Needed: the inboard cover of a robot vacuum's wheel module, 300,000 a year. It closes the housing, carries the pivot's inner end and holds the switch that senses a dropped wheel. Datum: pivot; x rear, y up, z outboard; mm.

- Housing edge at z -36; 2.6 screws at (24.5, 50.3) and (46, 52). An upright 2 mm screw at x -1.7, z 1 comes through a ledge with its underside at y 24.2 there.
- Pivot pin 3 diameter, clip at z -38.4, arm sleeve end at z -32. Load across the pin at this end: about 12 N at a sill.
- Chassis screw: 3 mm upright, x 44.6, z -41.6, seat y 15.8.
- Motor with cap: radius 15.2 at (23.2, 11.7), to z -52.3. Its board's tongue reaches 20 from that axis at 85°, 14.6 wide. All swing up 22°.
- Switch: 12.8 × 6.5 × 5.8, two 2.1 holes 6.5 apart along y, their midpoint at (41.2, 42.8, -17.6).
- Raised tyre: radius 36 at (78.4, 12.9), z -28.7 to -13.7.
- Raised gearbox: passes over switch and partition, its inboard face at z -12.5.
- Grommet: 5 mm hole, 2 mm panel, at (32, 45.5).

Most of this cover can be a flat 2 mm plate, but the motor reaches 16 mm past the housing's edge. So a cup with 1.7 mm walls stands out to z -55, drawn round everything that motor and board sweep over the 22 degrees. It leaves 1 mm behind the cap, and extra headroom where the raised tongue comes closest.

The part is ABS, injection moulded with one slide, for the upright 2 mm screw's hole. The pivot's load goes into the chassis through a slotted ear beside the cup, and a hollow brace ties the pivot's corner to the cup, so the thin plate does not bend alone. The slot's open end lets the ear meet a post whose place is already set by the housing.

A front wall rises under the housing's ledge and ends in a boss for the 2 mm screw. The switch stands on a peg and a screw boss. A partition shields it from hair thrown by the tyre, which it clears by 2.5 mm. The grommet's hole is open to the edge, so a finished harness drops in.

The part in CadQuery (millimetres):

```python
"""Left inner cover."""

import math
import cadquery as cq

TRAVEL = 22  # of the arm: 30 mm at the wheel
WALL, DRAFT, DEEP_DRAFT = 1.8, 1, 0.6


def step(start, length, angle):
    return start[0] + length * math.cos(math.radians(angle)), start[1] + length * math.sin(math.radians(angle))


def swung(point, angle):
    """A point turned about the arm's pivot."""
    return step((0, 0), math.hypot(*point), math.degrees(math.atan2(point[1], point[0])) + angle)


MOTOR = (23.2, 11.7)
POCKET_Z = -32
MOTOR_TURN = 85
TONGUE_R = 20
TONGUE_W = 14.6
SEAM_Z = -36
ROOF_Z = -12
HEM_Y = -3
LEDGE_Y = 26
REAR_X = 91.4
HOOD = [(-40, -40), (REAR_X, -40), (REAR_X, 53.1), (72, 53.7), (31, 51.9), (14.2, 50.6), (11.8, 47.6), (0.6, 47.6),
        (0.6, LEDGE_Y + 0.4), (-40, LEDGE_Y + 0.4)]  # the housing's side outline at its edge; the plate follows it along the top and down the front
FRONT_WALL, FRONT_WALL_Y, FRONT_SEAM_Z = (-1.2, 0.6), (4.4, LEDGE_Y + 0.4 - WALL), 3.3  # the inner cover's part of the front wall
LEDGE_SCREW, LEDGE_BOSS_W, LEDGE_BOSS_H = (-1.7, 1), 4, 7.2  # x and z; it ties that wall to the housing's ledge
FIN_Z = 8.5
EAR_HOLE = 3.2
ROOF_SCREWS, ROOF_BOSS_D = [(24.5, 50.3), (46, 52)], 5.2
PIVOT_D = 3
END_PLAY = 0.3
PLATE_T, CUP_T, CUP_Z, CUP_R = 2, 1.7, -55, 18
HEADROOM, HEADROOM_WAY = 1.6, 120  # in the cup, for the encoder board as the arm flexes on its upper stop
PLATE_Z = SEAM_Z - PLATE_T
INNER_EAR, INNER_EAR_SLOT = ((38, 49.4), (11.8, 15.8), (SEAM_Z, -47)), (44.6, -41.6)  # third chassis screw
SWITCH_T = 5.8
SWITCH_PITCH = 6.5
SWITCH_HOLE = 2.1
SWITCH, SWITCH_Z = (41.2, 42.8), -17.6  # the gearbox rises past switch and partition, with room to sway
SWITCH_HOLES = [(SWITCH[0], SWITCH[1] + way * SWITCH_PITCH / 2) for way in (-1, 1)]  # peg, screw
PARTITION = [(37.4, 34), (46.2, 34), (50, 38.9), (50, 50.5), (48.4, 50.5), (48.4, 39.5), (45.4, 35.6), (37.4, 35.6)]  # between switch and tyre
GROMMET = (32, 45.5)
GROMMET_HOLE = 5
TIE, TIE_Z = (29.1, 44.5), -28.5
TAPPING_CLEAR = 3
SMALL_PILOT = 1.6


def tangent_outline(circles, inset=0, plane="XY"):
    """Circles, taken anticlockwise, joined by their common tangents."""
    circles = [((x, y), r - inset) for x, y, r in circles]
    pairs = list(zip(circles, circles[1:] + circles[:1]))
    normals = [math.degrees(math.atan2(b[1] - a[1], b[0] - a[0]) - math.acos((r - q) / math.dist(a, b))) for (a, r), (b, q) in pairs]
    first, radius = circles[0]
    outline = cq.Workplane(plane).moveTo(*step(first, radius, normals[-1]))
    for k, ((a, r), (b, q)) in enumerate(pairs):
        if r:
            sweep = (normals[k] - normals[k - 1]) % 360
            outline = outline.threePointArc(*[step(a, r, normals[k - 1] + sweep * share) for share in (0.5, 1)])
        outline = outline.lineTo(*step(b, q, normals[k]))
    return outline.close()


def polygon(points, plane="XY"):
    return cq.Workplane(plane).polyline(points).close()


def rectangle(xs, ys):
    return cq.Workplane().moveTo(sum(xs) / 2, sum(ys) / 2).rect(abs(xs[1] - xs[0]), abs(ys[1] - ys[0]))


def around(middle, size):
    return middle - size / 2, middle + size / 2


def pad(outline, z0, z1, draft=DRAFT):
    """Extrudes an outline from z0 up or down to z1, narrowing by the draft."""
    solid = outline.extrude(abs(z1 - z0), taper=draft)
    if z1 < z0:
        solid = solid.mirror("XY")
    return solid.translate((0, 0, z0))


def boss(places, diameter, z0, z1, draft=DRAFT):
    """Round bosses from z0 up or down to z1, narrowing by the draft."""
    return pad(cq.Workplane().pushPoints(places).circle(diameter / 2), z0, z1, draft)


def bore(places, diameter, z0, z1, draft=0):
    return boss(places, diameter, z0, z1, draft)


def plan(y):
    """The level plane at height y, drawn on in x and z."""
    return cq.Plane.named("XZ", (0, y, 0))


ROOF_EDGE = [(50, SEAM_Z), (60, ROOF_Z), (87.5, ROOF_Z), (88.8, FIN_Z - WALL), (130, FIN_Z - WALL)]  # x and z: the roof narrows beside the wheel


def ledge_hole(diameter, floor):
    """An upright hole for the ledge's screw."""
    return cq.Workplane("ZX", origin=(LEDGE_SCREW[0], floor, LEDGE_SCREW[1])).circle(diameter / 2).extrude(60)


def cup_outline(inset=0):
    """Round all that motor and encoder board sweep."""
    rear, front = (step(step(MOTOR, TONGUE_R, MOTOR_TURN), TONGUE_W / 2, MOTOR_TURN + turn) for turn in (-90, 90))
    corners = [rear, swung(rear, TRAVEL / 2), *[step(swung(c, TRAVEL), HEADROOM, HEADROOM_WAY) for c in (rear, front)]]
    return tangent_outline([(*MOTOR, CUP_R), *[(*c, 2.8) for c in corners], (*swung(MOTOR, TRAVEL), CUP_R)], inset)


def make_left_inner_cover():
    x, y = SWITCH
    seat_z = SWITCH_Z - SWITCH_T / 2
    peg, screw = SWITCH_HOLES
    plate = [(0, 0, -HEM_Y), (22, HEM_Y, 0), (36, 0, 0), *[(INNER_EAR[0][1], edge, 0) for edge in (10, 17)], (39, 21, 0), (43, 30, 0),
             *[(*corner, 0) for corner in (*PARTITION[1:3], (ROOF_EDGE[0][0], 52.7), *HOOD[4:9])], (FRONT_WALL[0], LEDGE_Y, 0), (FRONT_WALL[0], FRONT_WALL_Y[0], 0)]
    cup = pad(cup_outline(), SEAM_Z, CUP_Z)
    cover = (
        pad(tangent_outline(plate), SEAM_Z, PLATE_Z, 0)
        .union(boss(ROOF_SCREWS, ROOF_BOSS_D + 0.2, SEAM_Z, PLATE_Z, 0))
        .union(cup.faces("<Z").edges().fillet(2))
    )
    # a hollow brace ties the pivot's corner to the cup
    brace = [(3.6, HEM_Y), (16, HEM_Y), (4, 17), (-0.6, 17), (-0.6, 3.8), (1.6, 3.4), (3.6, 1)]
    hollow = pad(polygon(brace).offset2D(-CUP_T, "intersection"), CUP_Z + 2.5, PLATE_Z, DEEP_DRAFT).cut(cup)
    cover = cover.union(pad(polygon(brace), SEAM_Z, CUP_Z + 2.5, DEEP_DRAFT)).cut(hollow)
    # slotted ear, which takes the inner pivot bearing's load into the chassis
    mouth = (INNER_EAR_SLOT[0], INNER_EAR[2][1] - 1, EAR_HOLE / 2 + 0.15)
    slot = tangent_outline([(*INNER_EAR_SLOT, EAR_HOLE / 2), mouth], plane=plan(INNER_EAR[1][1] + 1)).extrude(6)
    cover = cover.union(pad(rectangle(*INNER_EAR[:2]), *INNER_EAR[2])).cut(slot)
    room = pad(cup_outline(CUP_T), SEAM_Z, CUP_Z + CUP_T)
    cover = cover.cut(room.faces("<Z").edges().fillet(0.5))
    # inner pivot bearing, and lips that set the cover in the housing
    cover = (
        cover.union(boss([(0, 0)], -2 * HEM_Y - 0.1, SEAM_Z, POCKET_Z - END_PLAY))
        .union(pad(rectangle((FRONT_WALL[0] + 0.2, FRONT_WALL[1] - 0.1), (2.2, 6)), SEAM_Z, SEAM_Z + 3))
        .cut(bore([(0, 0)], PIVOT_D + 0.1, PLATE_Z, POCKET_Z))
        .cut(bore([(0, 0)], PIVOT_D + 0.7, POCKET_Z - END_PLAY, POCKET_Z - END_PLAY - 0.4, 45))
        .union(pad(polygon([(2.55, 41), (3.75, 41), (3.75, 44.45), (9, 44.45), (9, 45.65), (2.55, 45.65)]), SEAM_Z, SEAM_Z + 2))
        .cut(bore(ROOF_SCREWS, TAPPING_CLEAR, PLATE_Z, SEAM_Z))
    )
    # front wall: it bears under the housing's ledge, and ends in the boss for the ledge's screw
    ledge_x, ledge_z = LEDGE_SCREW
    lean, bulge = (FRONT_SEAM_Z - SEAM_Z) * math.tan(math.radians(DEEP_DRAFT)), ledge_x - LEDGE_BOSS_W / 2
    outer, inner = FRONT_WALL
    wall = [(outer, SEAM_Z), (inner, SEAM_Z), (inner - lean, FRONT_SEAM_Z), (outer - lean, FRONT_SEAM_Z)]
    block = [(outer, ledge_z - 3.5), (outer, FRONT_SEAM_Z), (bulge - 0.1, FRONT_SEAM_Z), (bulge, ledge_z - 1.5)]
    front = (
        polygon(wall, plan(FRONT_WALL_Y[1])).extrude(30)
        .union(polygon(block, plan(FRONT_WALL_Y[1])).extrude(LEDGE_BOSS_H))
        .intersect(pad(rectangle(around(0, 20), FRONT_WALL_Y), SEAM_Z, FRONT_SEAM_Z, DEEP_DRAFT))
    )
    cover = cover.union(front).cut(ledge_hole(SMALL_PILOT, FRONT_WALL_Y[1] - LEDGE_BOSS_H))
    # the switch stands on a pedestal with peg and screw, walled off from the tyre
    cover = (
        cover.union(pad(polygon(PARTITION), SEAM_Z, SWITCH_Z + SWITCH_T / 2, DEEP_DRAFT))
        .union(pad(rectangle(around(x, 1.4), (PARTITION[0][1] + 1, peg[1])), SEAM_Z, seat_z, DEEP_DRAFT))
        .union(boss([peg], 3.4, SEAM_Z, seat_z, DEEP_DRAFT))
        .union(boss([peg], SWITCH_HOLE - 0.15, seat_z, seat_z + 3, 0))
        .union(boss([peg], SWITCH_HOLE - 0.15, seat_z + 3, seat_z + 3.5, 30))
        .union(boss([screw], 4.4, SEAM_Z, seat_z, DEEP_DRAFT))
        .cut(bore([screw], SMALL_PILOT, seat_z, seat_z - 7, DEEP_DRAFT))
    )
    # notch for the grommet, and the bar that the leads are tied to
    return (
        cover.union(pad(rectangle((TIE[0] - 3.2, TIE[0] - 1.3), (TIE[1] - 3, TIE[1] + 0.6)), SEAM_Z, TIE_Z + 2.5))
        .cut(bore([GROMMET], GROMMET_HOLE, PLATE_Z, SEAM_Z))
        .cut(pad(rectangle(around(GROMMET[0], GROMMET_HOLE - 0.6), (GROMMET[1], 56)), PLATE_Z, SEAM_Z, 0))
    )


result = make_left_inner_cover()
```
